The upper of two parallel plates that form a quadcopter's body. Positions are from its centre; the arms run at 45 degrees to x and y.

- Each arm holder takes M2.5 screws 79.5 mm out along the arm, 12 mm to each side. Spacers take the same 57.5 mm out.
- Each holder has a screw on the arm axis, 90.5 mm out, that needs a key from above. Motor leads leave its back 74 mm out and must be reachable.
- Posts for a 50 mm wide deck: M2.5 at (±20, ±55).
- Circuit boards: M3 on 30.5 and 45 mm squares, with wires passing down at the centre.
- A 2 mm hex key must reach screws below at (±42, ±12), (±42, ±22) and (±63, ±7).
- Straps pass on both sides of the deck.
- Loads: 121 N in the plate's plane at each holder; 50 N downward in a landing.
- 3,000 a year, used outdoors.

The load lies mostly in the plane, so flat sheet suits it. At each holder two screws share 121 N, and 61 N on 2.5 x 2 mm is 12 MPa of bearing in 2 mm phenolic laminate. The laminate also insulates the boards. Routing needs no tool of its own.

A 136 mm square leaves 3.3 mm from the outer screw centres to the edge. Cutting the corners by 17 mm puts the edge 84 mm out, clear of the key at 90.5 mm. A 15 mm opening centred 70 mm out uncovers the leads.

The strap slots at x = ±42 are 3 x 48 mm, so they also pass the key to eight screws. Crossed slots, 2.7 mm wide and centred at x = ±56, reach the other four; the key measures 2.3 mm over its corners. A second pair of strap slots, 54 mm long at x = ±28, runs just outside the deck. The wire hole is 16 mm. Two tapered windows lie fore and aft of the boards.

CAD program (CadQuery, mm):

```python
"""Top plate."""

import math

import cadquery as cq

ARM_ANGLES = (45, 135, 225, 315)
PLATE = 2
SCREW_HOLE = 2.7
BODY, BODY_CORNER, BODY_R = 136, 17, 4
ROOT_AT, SPACER_AT, ROOT_SPAN = 79.5, 57.5, 24  # screws along and across each arm
OPENING_AT, OPENING_D = 70, 15
STRAP_X, STRAP_LENGTH, STRAP_W = 42, 48, 3
INNER_STRAP_X, INNER_STRAP_LENGTH = 28, 54
CROSS_X, CROSS_LENGTH, CROSS_W = 56, 24, 2.7
WINDOW_NEAR, WINDOW_FAR, WINDOW_NARROW, WINDOW_WIDE, WINDOW_R = 32, 44, 30, 42, 3
BOARD_HOLE, BOARD_SMALL = 3.2, 30.5  # the 30.5 mm square M3 pattern of flight controllers and distribution boards
BOARD_LARGE = 45  # the 45 mm square M3 pattern
WIRE_HOLE = 16
DECK_POSTS = (40, 110)


def corners(spans):
    """The four corners of a centred rectangle."""
    return [(sx * spans[0] / 2, sy * spans[1] / 2) for sx, sy in ((1, 1), (-1, 1), (-1, -1), (1, -1))]


def on_arms(along, across=(0,)):
    """Places in plan that repeat on all four arms."""
    places = []
    for angle in ARM_ANGLES:
        c, s = math.cos(math.radians(angle)), math.sin(math.radians(angle))
        places += [(along * c - v * s, along * s + v * c) for v in across]
    return places


ROOT_HOLES = on_arms(ROOT_AT, (-ROOT_SPAN / 2, ROOT_SPAN / 2))
SPACER_HOLES = on_arms(SPACER_AT, (-ROOT_SPAN / 2, ROOT_SPAN / 2))


def body():
    """The square with cut corners and corner openings that both body plates share."""
    return (
        cq.Workplane("XY")
        .box(BODY, BODY, PLATE, centered=(True, True, False))
        .edges("|Z")
        .chamfer(BODY_CORNER)
        .edges("|Z")
        .fillet(BODY_R)
        .faces(">Z")
        .workplane(origin=(0, 0, 0))
        .pushPoints(on_arms(OPENING_AT))
        .hole(OPENING_D)
    )


window = (
    cq.Workplane("XY")
    .polyline(
        [
            (-WINDOW_NARROW / 2, WINDOW_NEAR),
            (WINDOW_NARROW / 2, WINDOW_NEAR),
            (WINDOW_WIDE / 2, WINDOW_FAR),
            (-WINDOW_WIDE / 2, WINDOW_FAR),
        ]
    )
    .close()
    .extrude(PLATE)
    .edges("|Z")
    .fillet(WINDOW_R)
)

plate = (
    body()
    .cut(window)
    .cut(window.mirror("XZ"))
    .faces(">Z")
    .workplane(origin=(0, 0, 0))
    .rarray(2 * STRAP_X, 1, 2, 1)
    .slot2D(STRAP_LENGTH, STRAP_W, 90)
    .cutThruAll()
    .rarray(2 * INNER_STRAP_X, 1, 2, 1)
    .slot2D(INNER_STRAP_LENGTH, STRAP_W, 90)
    .cutThruAll()
    .rarray(2 * CROSS_X, 1, 2, 1)
    .slot2D(CROSS_LENGTH, CROSS_W, 45)
    .cutThruAll()
    .rarray(2 * CROSS_X, 1, 2, 1)
    .slot2D(CROSS_LENGTH, CROSS_W, -45)
    .cutThruAll()
    .pushPoints([(0, 0)])
    .hole(WIRE_HOLE)
    .pushPoints(ROOT_HOLES + SPACER_HOLES + corners(DECK_POSTS))
    .hole(SCREW_HOLE)
    .pushPoints(corners((BOARD_SMALL, BOARD_SMALL)) + corners((BOARD_LARGE, BOARD_LARGE)))
    .hole(BOARD_HOLE)
)

result = plate
```
